In a strip winding machine, a roller rides on the growing core. A flag on the roller's carrier shows a sensor when the core has reached its set diameter.
- Carrier: a level plate 12 mm thick. Its top is 72 mm above the line where the roller touches the core.
- Sensor: it works by reflected light at 5 to 40 mm. It looks level at one edge of the plate from 30.5 mm outside. It is 24 mm wide, with its middle 27 mm from the plate's rear corner.
- The sensor can be set from 159 to 219 mm above the spindle's axis. It must switch at the flag's upper edge for every core from 60 to 115 mm outside diameter.
- The carrier moves up and down at up to 150 mm/s. The flag bears no other load.
- 30 a year.

The flag's upper edge has to lie within the sensor's range for every core. I put it 80 mm above the plate, so it is 152 mm above the core's top. That is 30 + 152 = 182 mm above the axis for a 60 mm core and 57.5 + 152 = 209.5 mm for a 115 mm one, both between 159 and 219.

It is an L laser-cut from 7.94 mm aluminium 6061-T6 plate, with no bend. The foot is 41 mm long and 18 mm high. Two M4 screws come up into it through the carrier, and this thickness leaves 2 mm of metal on each side of their threads. Above the foot only a strip 19 mm wide goes on, which covers the sensor's middle with at least 5 mm to spare.

The flag's face stands 1 mm inside the plate's edge, so the sensor sees it from 31.5 mm. Light grey paint scatters the light back.

The model, in build123d:

```python
"""Presser flag, drawn with the carrier raised clear of the core.

z = 0 is the height of the spindle's axis, and the carrier's top is at z = 207. The carrier's rear corner on the sensor's side
is at x = 123, y = -69, and the sensor looks toward +y.
"""

from dataclasses import dataclass
from build123d import *

PITCH = {3: 0.5, 4: 0.7, 5: 0.8, 6: 1, 8: 1.25, 10: 1.5, 12: 1.75, 16: 2, 20: 2.5}
WAYS = {"+X": (1, 0, 0), "-X": (-1, 0, 0), "+Y": (0, 1, 0), "-Y": (0, -1, 0), "+Z": (0, 0, 1), "-Z": (0, 0, -1)}
CAP = "ISO4762"
CUT = Mode.SUBTRACT


@dataclass
class Screws:
    """A set of like screws. way: where the shanks point; seat: the level of the heads' bearing face on that axis;
    spots: their places on the other two axes; grip: from the seat to the tapped piece; sunk: depth of the counterbore."""

    d: int
    length: int
    way: str
    seat: float
    spots: list
    grip: float
    sunk: float = 0
    kind: str = CAP


def mid(pair):
    return (pair[0] + pair[1]) / 2


def extent(pair):
    return pair[1] - pair[0]


def grid(us, vs):
    return [(u, v) for u in us for v in vs]


PL8 = 7.94
PRESS_PLATE_Z = (195, 207)
FLAG_X, FLAG_Y, FLAG_H = (123, 145, 164), (-68, -68 + PL8), 80
FLAG_SCREWS = Screws(4, 20, "+Z", PRESS_PLATE_Z[0], grid((132, 152), [mid(FLAG_Y)]), extent(PRESS_PLATE_Z))


def point(axis, level, spot=(0, 0)):
    """The point at level on an axis; spot is (y, z) for X, (x, z) for Y and (x, y) for Z."""
    u, v = spot
    return {"X": (level, u, v), "Y": (u, level, v), "Z": (u, v, level)}[axis]


def facing(way, origin=(0, 0, 0)):
    """A place whose z points that way."""
    return Location(Plane(origin, x_dir=(0, 1, 0) if way[1] == "X" else (1, 0, 0), z_dir=WAYS[way]))


def section_plane(axis, level):
    return {"X": Plane.YZ.offset(level), "Y": Plane.XZ.offset(-level), "Z": Plane.XY.offset(level)}[axis]


def rounds(axis, d, levels, spots=((0, 0),), mode=Mode.ADD):
    with Locations(*[facing("+" + axis, point(axis, mid(levels), s)) for s in spots]):
        Cylinder(d / 2, abs(extent(levels)), mode=mode)


def bores(axis, d, levels, spots=((0, 0),)):
    rounds(axis, d, levels, spots, CUT)


def prism(axis, corners, levels, mode=Mode.ADD):
    """Sketches an outline of (u, v) or (u, v, radius) and extrudes it between two levels."""
    with BuildSketch(section_plane(axis, levels[0])) as outline:
        Polygon(*[c[:2] for c in corners], align=None)
        for u, v, r in (c for c in corners if len(c) > 2 and c[2]):
            fillet(outline.vertices().sort_by_distance((u, v, 0))[0], r)
    extrude(outline.sketch, extent(levels), dir=WAYS["+" + axis], mode=mode)


def depths(s, start, end):
    sign = 1 if s.way[0] == "+" else -1
    return (s.seat + sign * start, s.seat + sign * end)


def tap(s, through=0):
    """Tapped holes for a set of screws: through a wall of that thickness, or blind with the tap drill's run-out."""
    pitch = PITCH[s.d]
    end = s.grip + through if through else s.length + 2 * pitch
    bores(s.way[1], s.d, depths(s, s.grip, end), s.spots)
    if not through:
        bores(s.way[1], round(s.d - pitch + 0.01, 1), depths(s, end, end + 2 * pitch), s.spots)


(x0, x1, x2), foot = FLAG_X, PRESS_PLATE_Z[1]
with BuildPart() as p:
    prism("Y", [(x0, foot), (x2, foot), (x2, foot + FLAG_H), (x1, foot + FLAG_H), (x1, foot + 18), (x0, foot + 18)], FLAG_Y)
    tap(FLAG_SCREWS)

result = p.part
```
